A servo needs an upper housing that closes its gear room against splashes, steadies the output shaft and bolts to a chassis by four 4.5 mm holes on 48.5×10. Heights count from the joint face, x from the body's middle: a 38.44×17.34 round-ended spigot rises 0.9 with a 0.5 O-ring round it, and four M2 screws on 35.8×15.6 reach 5.3. At x=11 are a 16 mm gear up to 4.65, a stop lug 3 wide and 6.7 in radius up to 6.9, to be stopped 96° either side of +x at 3.43 N m, a 10×2.5 bearing from 7.3, and a 5.1 shaft neck with a 0.6 O-ring from 9.9 to 10.6, where the arm's spline begins. A 14.4 wheel at x=0.5 and a 5.04 pinion at x=−8.5 reach 7.1, under 2.3 long bushes, 4.02 and 3.52 across, that start there. Yearly need: 5,000.

Bearing, shaft seal and both bushes must line up, so the part is milled from 6061-T6 with the gear room and all its seats cut in one clamping. It is then anodised.

The room is 38.5×17.4 and 4.9 deep, which clears the 16 mm gear. Deeper pockets take the wheel and the lug. The metal left between them forms two ribs, which the lug meets flat on; at stall the contact is about 180 MPa.

The bearing slips into a 10.01 seat. Above it, a 6.1 lip squeezes the 0.6 mm ring into 0.5 mm, and a 20 degree lead-in keeps the ring whole as the case goes on. A 12 mm boss, 0.6 high, brings the lip up to the foot of the spline.

The tabs are 2.4 mm thick and blend into the body with R0.2. The M2 threads are 6 mm deep and blind.

The model, in CadQuery:

```python
"""Top case. Levels (_Z) count from the underside of the servo's bottom cover, 18.1 below the joint face."""

from math import cos, radians, sin, tan
import cadquery as cq

LENGTH, WIDTH = 40.5, 20
UPPER_JOINT_Z = 18.1
TOP_Z = 28.1
LEAD_END_R = 3
MOTOR_END_R = 2.5
TOP_CHAMFER_H = 1.7
TOP_CHAMFER_ANGLE = 41
EDGE_BREAK = 0.15
TAB_SPAN, TAB_T, TAB_R, TAB_BLEND = 53.8, 2.4, 1.3, 0.2
MOUNT_PITCH, MOUNT_D, MOUNT_SLOT = (48.5, 10), 4.5, 2.5  # standard servo mounting pattern
OUTPUT_X, BOSS_D, BOSS_H, BOSS_CHAMFER, SHAFT_HOLE_D = 11, 12, 0.6, 0.3, 6.1
BOSS_Z = TOP_Z + BOSS_H
SCREW_PITCH = (35.8, 15.6)
SCREW_D = 2
SCREW_LEAD = 0.4
SCREW_THREAD_L = 6
SCREW_DRILL_L = 6.8
CHAMBER_L = 38.5
CHAMBER_W = 17.4
SPIGOT_H = 0.9
REBATE_W = 0.65
REBATE_DEPTH = 0.4
LEAD_IN, DRILL_POINT = 0.2, 118
SHIFT = 0.5


def centres(module, small, large):
    return module * (small + large) / 2


def wheel_tip_d(module, small, large):
    return module * large + 2 * module * (1 - SHIFT)


STAGE_2 = (0.4, 10, 35)  # module, teeth of the pinion, teeth of the wheel
STAGE_3 = (0.5, 11, 31)
CENTRE_X = OUTPUT_X - centres(*STAGE_3)
REAR_X = CENTRE_X - centres(*STAGE_2)
WHEEL_3_W = 2.1
OUTPUT_W = 3.6
GAP, THRUST, END_PLAY, TIP_ROOM = 0.15, 0.2, 0.1, 0.2  # the output and the compound gears float by END_PLAY
BEARING_FIT = 0.01
OUTPUT_Z = UPPER_JOINT_Z + SPIGOT_H + GAP
WHEEL_3_Z = OUTPUT_Z + OUTPUT_W + END_PLAY + GAP
TRAIN_TOP_Z = WHEEL_3_Z + WHEEL_3_W
CEILING_Z = TRAIN_TOP_Z + END_PLAY + THRUST
RIB_Z = WHEEL_3_Z
BUSH_SEAT_D = 4
REAR_BUSH_SEAT_D = 3.5
UPPER_BUSH_L = 2.3
UPPER_BUSH_Z = CEILING_Z - THRUST
BEARING_D = 10
BEARING_W = 2.5
OUTER_RING_BORE = 8.8
UPPER_SEAT_D = BEARING_D + BEARING_FIT  # H7: the top case slips over its bearing, which goes on the shaft ahead of the seal
BEARING_ENTRY_D, RING_RELIEF = 10.1, 0.1
COLLAR_Z = TRAIN_TOP_Z + END_PLAY + RING_RELIEF  # wheel 3 at its highest clears the upper bearing at its lowest
UPPER_BEARING_Z = COLLAR_Z + END_PLAY
LIP_Z = UPPER_BEARING_Z + BEARING_W + RING_RELIEF
LIP_LEAD_L, LIP_LEAD_ANGLE, LIP_EDGE_R = 0.3, 20, 0.1  # lead-in to ISO 3601-2: its mouth is wider than the ring, its end short of the ring's crown
TRAVEL, OVERTRAVEL = 90, 6  # each way, for pulses of 0.5 to 2.5 ms; the stops lie so much further on
LUG_W = 3
LUG_ROOM_R = 1.6
BAY_R = 2.1


def level(z, x=0):
    return cq.Workplane("XY", origin=(x, 0, z))


def polar(r, angle):
    return r * cos(radians(angle)), r * sin(radians(angle))


def point_depth(d):
    """Height of the cone that a twist drill leaves."""
    return d / 2 / tan(radians(DRILL_POINT / 2))


def rim_at(part, z, radius):
    """The round edges of that radius at that height."""
    return part.edges("%CIRCLE").filter(lambda e: abs(e.Center().z - z) < 1e-4 and abs(e.radius() - radius) < 1e-4)


def slotted_tab_outline():
    return (
        cq.Sketch()
        .rect(TAB_SPAN, WIDTH)
        .vertices()
        .fillet(TAB_R)
        .reset()
        .rarray(*MOUNT_PITCH, 2, 2)
        .circle(MOUNT_D / 2, mode="s")
        .reset()
        .rarray(TAB_SPAN, MOUNT_PITCH[1], 2, 2)
        .rect(TAB_SPAN - MOUNT_PITCH[0], MOUNT_SLOT, mode="s")
        .reset()
        .clean()
    )


def top_outline(grow=0.0):
    return (
        cq.Sketch()
        .rect(LENGTH + 2 * grow, WIDTH + 2 * grow)
        .vertices("<X")
        .fillet(MOTOR_END_R + grow)
        .reset()
        .vertices(">X")
        .fillet(LEAD_END_R + grow)
        .reset()
    )


def chamber(top, grow=0.0):
    return level(UPPER_JOINT_Z).slot2D(CHAMBER_L + 2 * grow, CHAMBER_W + 2 * grow).extrude(top - UPPER_JOINT_Z)


def wheel_room():
    """The top case's deeper pocket, for wheel 3 and pinion 2."""
    depth = CEILING_Z - UPPER_JOINT_Z
    return (
        chamber(CEILING_Z)
        .cut(level(UPPER_JOINT_Z, CENTRE_X).box(LENGTH, WIDTH, depth, centered=(False, True, False)))
        .edges("|Z")
        .edges(">X")
        .fillet(BAY_R)
        .union(level(UPPER_JOINT_Z, CENTRE_X).circle(wheel_tip_d(*STAGE_2) / 2 + TIP_ROOM).extrude(depth))
    )


def lug_room():
    """The top case's pocket for the stop lug: it ends at two faces, which lie where the lug's flanks do at the stops."""
    stop = TRAVEL + OVERTRAVEL
    rest = (
        level(UPPER_JOINT_Z, OUTPUT_X - LUG_W / 2 / sin(radians(stop)))
        .polyline([(0, 0), polar(WIDTH, stop), (-LENGTH, WIDTH), (-LENGTH, -WIDTH), polar(WIDTH, -stop)])
        .close()
        .extrude(CEILING_Z - UPPER_JOINT_Z)
    )
    return chamber(CEILING_Z).cut(rest).edges("|Z").edges("<X").fillet(LUG_ROOM_R)


def lip_section():
    """The top case's lip round the shaft seal, in radius and level: a lead-in with rounded edges, then the land that the ring runs on."""
    bore_r, relief_r = SHAFT_HOLE_D / 2, OUTER_RING_BORE / 2
    mouth, end = (bore_r + LIP_LEAD_L * tan(radians(LIP_LEAD_ANGLE)), LIP_Z), (bore_r, LIP_Z + LIP_LEAD_L)
    lead_in = cq.selectors.BoxSelector((end[0] - 0.05, mouth[1] - 0.05, -1), (mouth[0] + 0.05, end[1] + 0.05, 1))
    return (
        cq.Sketch()
        .polygon([end, mouth, (relief_r, LIP_Z), (relief_r, BOSS_Z), (bore_r, BOSS_Z), end])
        .vertices(lead_in)
        .fillet(LIP_EDGE_R)
        .reset()
    )


tab_top = UPPER_JOINT_Z + TAB_T
chamfer_z = TOP_Z - TOP_CHAMFER_H
case = (
    level(UPPER_JOINT_Z + EDGE_BREAK)
    .placeSketch(top_outline())
    .extrude(chamfer_z - UPPER_JOINT_Z - EDGE_BREAK)
    .union(level(chamfer_z).placeSketch(top_outline()).extrude(TOP_CHAMFER_H, taper=TOP_CHAMFER_ANGLE))
    .union(level(TOP_Z, OUTPUT_X).circle(BOSS_D / 2).extrude(BOSS_H).faces(">Z").edges().chamfer(BOSS_CHAMFER))
)

# The body blends into the tabs, and the blend runs out on the flat sides; the tabs' edges are broken
foot = level(UPPER_JOINT_Z + EDGE_BREAK).placeSketch(top_outline(2 * TAB_BLEND)).extrude(TAB_T - EDGE_BREAK)
body_foot_edges = cq.selectors.BoxSelector(
    (-LENGTH / 2 - TAB_BLEND, -WIDTH / 2 - TAB_BLEND, tab_top - GAP),
    (LENGTH / 2 + TAB_BLEND, WIDTH / 2 + TAB_BLEND, tab_top + GAP),
    boundingbox=True,
)
case = case.union(foot).edges(body_foot_edges).fillet(TAB_BLEND)
case = case.intersect(
    cq.Workplane("XY").placeSketch(top_outline(TAB_BLEND).rect(TAB_SPAN, WIDTH, mode="i").reset()).extrude(BOSS_Z)
)
tabs = (
    level(UPPER_JOINT_Z)
    .placeSketch(slotted_tab_outline())
    .extrude(TAB_T)
    .faces("<Z or >Z")
    .edges()
    .chamfer(EDGE_BREAK)
)
case = case.union(tabs)

# Seal rebate and gear chamber; two ribs stay between the rooms of wheel 3 and of the stop lug
case = (
    case.cut(chamber(UPPER_JOINT_Z + REBATE_DEPTH, REBATE_W))
    .cut(chamber(RIB_Z))
    .cut(wheel_room())
    .cut(lug_room())
)

# Seat of the bearing, lip for the shaft seal, and seats of the bushes
for d, top in ((BEARING_ENTRY_D, CEILING_Z), (UPPER_SEAT_D, UPPER_BEARING_Z + BEARING_W), (OUTER_RING_BORE, BOSS_Z)):
    case = case.cut(level(UPPER_JOINT_Z, OUTPUT_X).circle(d / 2).extrude(top - UPPER_JOINT_Z))
case = case.union(
    cq.Workplane("XZ", origin=(OUTPUT_X, 0, 0)).placeSketch(lip_section()).revolve(360, (0, 0, 0), (0, 1, 0))
)
for x, d in ((CENTRE_X, BUSH_SEAT_D), (REAR_X, REAR_BUSH_SEAT_D)):
    case = case.cut(level(UPPER_BUSH_Z, x).circle(d / 2).extrude(UPPER_BUSH_L))
    case = rim_at(case, CEILING_Z, d / 2).chamfer(EDGE_BREAK)
case = case.cut(
    cq.Workplane(
        obj=cq.Solid.makeCone(BEARING_ENTRY_D / 2 + LEAD_IN, BEARING_ENTRY_D / 2, LEAD_IN, cq.Vector(OUTPUT_X, 0, RIB_Z))
    )
)

# M2 threads for the case screws
core_r = (SCREW_D - SCREW_LEAD) / 2
screw_hole = (
    cq.Workplane("XZ")
    .polyline([
        (0, 0),
        (SCREW_D / 2, 0),
        (SCREW_D / 2, SCREW_THREAD_L),
        (core_r, SCREW_THREAD_L),
        (core_r, SCREW_DRILL_L),
        (0, SCREW_DRILL_L + point_depth(2 * core_r)),
    ])
    .close()
    .revolve(360, (0, 0, 0), (0, 1, 0))
    .val()
)
case = case.cut(level(UPPER_JOINT_Z).rarray(*SCREW_PITCH, 2, 2).eachpoint(lambda loc: screw_hole.moved(loc)))

result = case
```
